- Sets the distance between a motor's rear bearing and its resolver rotor, and passes the clamping force of one M4 screw between them.
- Taking the bearing's rear face as zero: the resolver rotor begins at 4 mm.
- Shaft: 15.01 across up to 3.5 mm, then 12.
- Bearing inner ring: 21.4 across. Resolver hub: 17 across.
- It turns at 3,000 rpm inside a fixed hole of 28.
- The resolver works on weak magnetic fields at 4.5 kHz and must not wobble.
- 6,000 a year, up to about 100 °C.

The length is given, 4 mm, so the choices are material, wall and how true the faces are. I take stainless 303, which is barely magnetic and so disturbs the resolver little.

The bore is 15.1, a loose slide on the 15.01 journal, so the faces alone seat the ring. Because the journal ends 0.5 mm before the resolver, the screw's force goes through the ring and not into the shaft's step. The outside is 19, wider than the resolver's hub but inside the bearing's inner ring, so it never touches the bearing's shield. It clears the fixed hole by 4.5 mm all round.

It is turned and parted from bar, then faced parallel, since any taper would tilt the resolver. Edges are broken by 0.3 mm.

The model, in build123d:

```python
"""Resolver spacer."""

from collections import namedtuple
from build123d import *

PLATE_EDGE = 0.3
Bearing = namedtuple("Bearing", "bore d w z")
REAR = Bearing(15, 35, 11, 120)  # 6202, shielded, clearance C3, floating
RESOLVER_Z = 135
SPACER_D, SPACER_L, SPACER_PLAY = 19, RESOLVER_Z - REAR.z - REAR.w, 0.1


def ring_section(bore, d, z0, z1, edge=0):
    """The half section of a plain ring, with its edges broken."""
    with BuildSketch(Plane.XZ) as section:
        with Locations((bore / 2, z0)):
            Rectangle((d - bore) / 2, z1 - z0, align=Align.MIN)
        if edge:
            chamfer(section.vertices(), edge)
    return section.sketch


with BuildPart() as spacer:
    revolve(ring_section(REAR.bore + SPACER_PLAY, SPACER_D, 0, SPACER_L, PLATE_EDGE), Axis.Z)

result = spacer.part
```
